- Fixes the battery to the floor inside a small flying toy, without tools or screws.
- Battery: a soft pouch of 7.5 g, 25 mm long, 20 mm wide and 8.5 mm thick. Its long edges are rounded by about 2.5 mm, so its flat underside is 14.9 mm wide. At one end its protection board stands out another 2.5 mm, 1 mm above the underside.
- Floor: flat ABS under the whole pouch.
- Above the floor, the lowest part over the battery hangs at 10.3 mm. Keep 0.9 mm of that free, for the pouch swells with age.
- Load: the toy may stop from 1 m/s within 0.5 mm, which gives 7.5 N on the battery, in any direction.
- A repairer must be able to peel the battery off.
- 200,000 a year.

Of the 10.3 mm above the floor, the pouch takes 8.5 and its swelling 0.9, which leaves 0.9 mm. Foam tape 0.5 mm thick, with adhesive on both faces, fits in that and gives a little under the soft pouch.

The pad is 22 x 14 mm. The width stays on the flat of the underside, so no adhesive hangs free under the rounded edges. The length stops 1.5 mm short of each end of the pouch. A repairer starts to lift it at the end without the protection board, so as not to bend the board's tabs. Straight up, 7.5 N gives a stress of 7.5/307 = 0.024 MPa. Sideways, it acts 4.75 mm above the floor and tilts the pouch, which pulls with 7.5 x 4.75/(22 x 14²/6) = 0.05 MPa at the pad's long edge. Both are low for such tape.

It is cut from the roll on a steel-rule die. The corners have a 1 mm radius, so they lift less easily when the liner is pulled.

The part in CadQuery (millimetres):

```python
"""Foam pad."""

import cadquery as cq

FOAM_SIZE, FOAM_CORNER = (22, 14, 0.5), 1


def make_foam_pad():
    return (
        cq.Workplane("XY")
        .box(*FOAM_SIZE, centered=(True, True, False))
        .edges("|Z")
        .fillet(FOAM_CORNER)
    )


result = make_foam_pad()
```
